In the drive of a wire-pulled instrument, a 0.7 mm stainless rope of 7 × 19 strands turns back by 178° on its way to the winding drum. Design the wheel that turns it. It runs on a 695 ball bearing, 5 × 13 × 4 mm, whose middle lies in the rope's plane, 7 mm above the deck. The axle's foot, 4 mm high, is under it. A fixed half ring of Ø18.8 inside surrounds the wheel, and a slack rope must not slip between the two. The rope pulls with 150 N, and 175 N at most, at under 50 mm/s and to and fro. With six to a machine, 120 are needed a year.

The fixed ring decides the diameter. A rim of Ø18.2 leaves a gap of 0.3 mm, less than half the rope's thickness, so a slack rope stays in its groove. The groove is 1.1 mm wide with its floor at Ø16.3. The rope then bends at 24 times its own diameter.

Turned back on itself, the rope loads the wheel with 2 × 175 = 350 N. The bearing's seat is Ø12.99, a light press fit, and 1.65 mm of metal remain between it and the groove's floor. A lip 0.8 mm thick at the top stops the bearing's outer ring. The lower face lies 1 mm above the axle's foot.

The wheel is turned from 6061-T6, bored and grooved in one chucking so that the groove runs true to the bearing. It is left bare, as the groove turns with the rope and hardly rubs on it.

The model, in OpenSCAD:

```openscad
// Return sheave.

$fn = 96;

LEAD = 0.3;  // lead-in chamfer
BEARING_PRESS = 0.01;
WIRE_D = 0.7;
PULLEY_RIM = 0.6;
PULLEY = [2.6, 1.1];
SHEAVE_R = 8.5;
SHEAVE_BEARING = [5, 13, 4];
SHEAVE_LIP = 0.8;

// z = 0 is the rope's plane; the lip lies on the bearing's outer ring.
module sheave_section() {
    outside = SHEAVE_BEARING[1];
    width = SHEAVE_BEARING[2];
    bore = (outside - BEARING_PRESS) / 2;
    rim = SHEAVE_R + PULLEY_RIM;
    root = SHEAVE_R - WIRE_D / 2;
    groove = PULLEY[1] / 2;
    top = width / 2 + SHEAVE_LIP;

    polygon([
        [bore - 0.8, top],
        [rim - LEAD, top],
        [rim, top - LEAD],
        [rim, groove],
        [root, groove],
        [root, -groove],
        [rim, -groove],
        [rim, -width / 2 + LEAD],
        [rim - LEAD, -width / 2],
        [bore + LEAD, -width / 2],
        [bore, -width / 2 + LEAD],
        [bore, width / 2],
        [bore - 0.8, width / 2]
    ]);
}

module sheave() {
    rotate_extrude() sheave_section();
}

sheave();
```
